A piston pushes this part forward to squeeze the tails of two cutting jaws together. Distances are forward from the piston's face, at rest.
- Piston: acetal, with a blind mortise 10 × 12 mm, corners R2.5, 3.3 mm deep. Stroke 12.2 mm.
- Tails: they lie between 26.6 and 32.9 mm, and are pressed 22 mm below their pivot. Their outer front corners go from 8.6 mm off centre when open to 5.1 when shut. Their flanks will be ground to suit the cam.
- Of the thrust, 150 N is left after springs and seals. Each jaw needs 3.5 N·m from the moment its tail has 2.7 mm left to move. Greased steel, friction 0.1.
- A return spring, 17.5 mm inside and 20 outside, surrounds the part and should keep it on the piston. The piston clears 20.6 mm there.
- The front plate has a 17.8 mm hole at 24.7 mm.
- The front cover lies between 32.9 and 34.5 mm. It has two half-moon windows in a 19.4 mm circle, with an upright bar 8.6 mm wide between them. The part passes through them, and stands 5 mm out of the cover when the jaws are shut.
- Millions of strokes; 3,000 a year.

Squeezing two tails from outside calls for a fork. Each ramp gets 75 N. At 13.5° it gives 75/tan(13.5° + 5.7°) = 215 N, or 4.7 N·m at 22 mm before friction at cover and pivot, for the 3.5 needed.

That slope alone would take 14.7 mm of stroke to close the tails. So the first 0.8 mm is a 45° lead, which works while the jaws meet no gate, and the ramps use the other 11.4 mm.

The body is 17 mm across, to pass the 17.8 mm hole and the spring, and 27.3 mm long. A flange of 20 mm, 0.8 thick, takes the spring, which holds the cam on the piston; the tenon is 0.08 mm over the mortise and only locates it. The slot ends in a full round.

It is turned in 16MnCr5, its fork and tenon are milled, and the horns are case-hardened and the ramps ground, because they slide under load at every shot.

CAD program (CadQuery, mm):

```python
"""Cam."""

from math import asin, cos, degrees, radians, sin, tan
import cadquery as cq

PIVOT_Y = 22  # jaw pivot above the piston's axis
STROKE = 12.2
SHEET = 1.6
LEAD_IN = 0.3
BARREL_L = 38.5
SPIGOT_L = 8
COVER_DEEP = 8.2
COVER_X = -SHEET - COVER_DEEP
BLADE_T, BLADE_PLAY = 5.5, 0.05
JAW_TIP = 20.5
OPENING = 6.4
CROWN_Y, CROWN_W, CROWN_R = PIVOT_Y, 5.1, 12  # a ground cone, level with the piston's axis, that lies on the ramp across the tail's thickness
TAIL_RISE = 0.7
TAIL_CHAMFER = 0.45
BLADE_X = COVER_X + SHEET + BLADE_PLAY + BLADE_T  # the flat back
SWING = degrees(asin(OPENING / 2 / JAW_TIP))
PISTON_L = 5.8
PISTON_X = BARREL_L - SPIGOT_L - PISTON_L  # the face that the cam bears on
MORTISE_W = 10
MORTISE_H = 12
MORTISE_R = 2.5
CAM_D, CAM_SLOT, RAMP = 17, 6.5, 13.5
PROJECTION = 5  # of the horns beyond the cover, jaws shut
TENON_L, TENON_FILLET, TENON_PRESS = 3.1, 0.5, 0.08
CAM_FLANGE_D, CAM_FLANGE_T, CAM_FLANGE_R = 20, 0.8, 0.5  # the return spring bears on it, and keeps the cam on the piston
CAM_L = PISTON_X - (COVER_X - PROJECTION + STROKE)
SLOPE = tan(radians(RAMP))
CROWN_BACK = CROWN_W - (BLADE_T + TAIL_RISE - TAIL_CHAMFER) * SLOPE
TAIL_SPREAD = CROWN_Y * sin(radians(SWING)) + (CROWN_R - CROWN_W) * (1 - cos(radians(SWING)))
RAMP_STROKE = (STROKE - TAIL_SPREAD) / (1 - SLOPE)
KNEE = PISTON_X - (BLADE_X + TAIL_RISE - TAIL_CHAMFER) - STROKE + RAMP_STROKE  # where lead and ramp meet
KNEE_GAP = CROWN_BACK + RAMP_STROKE * SLOPE  # half the slot there
HORN_GAP = KNEE_GAP + CAM_L - KNEE
RAMP_ROOT = KNEE - (KNEE_GAP - CAM_SLOT / 2) / SLOPE
CAM_SLOT_END = RAMP_ROOT - 1  # centre of the slot's round bottom


def tenon_outline(more=0):
    """The outline of the piston's mortise, larger by `more` across."""
    return cq.Sketch().rect(MORTISE_W + more, MORTISE_H + more).vertices().fillet(MORTISE_R + more / 2).reset()


slot = CAM_SLOT / 2
flange = cq.Workplane("XY").circle(CAM_FLANGE_D / 2).extrude(CAM_FLANGE_T)
tenon = (
    cq.Workplane("XY")
    .placeSketch(tenon_outline(TENON_PRESS))
    .extrude(-TENON_L)
    .faces("<Z")
    .edges()
    .chamfer(LEAD_IN)
)

horn = [(slot, CAM_SLOT_END), (slot, RAMP_ROOT), (KNEE_GAP, KNEE), (HORN_GAP, CAM_L)]
fork = (
    cq.Workplane("XZ")
    .moveTo(slot, CAM_SLOT_END)
    .threePointArc((0, CAM_SLOT_END - slot), (-slot, CAM_SLOT_END))
    .polyline([(-x, z) for x, z in horn[1:]] + horn[:0:-1], includeCurrent=True)
    .close()
    .extrude(CAM_D / 2, both=True)
)

cam = (
    cq.Workplane("XY")
    .circle(CAM_D / 2)
    .extrude(CAM_L)
    .faces(">Z")
    .edges()
    .chamfer(LEAD_IN)
    .union(flange)
    .faces("|Z")
    .faces(">Z[1]")
    .edges(cq.selectors.RadiusNthSelector(0))
    .fillet(CAM_FLANGE_R)
    .union(tenon)
    .edges(cq.selectors.BoxSelector((-CAM_D / 2, -CAM_D / 2, -0.1), (CAM_D / 2, CAM_D / 2, 0.1), boundingbox=True))
    .fillet(TENON_FILLET)
    .cut(fork)
)

result = cam
```
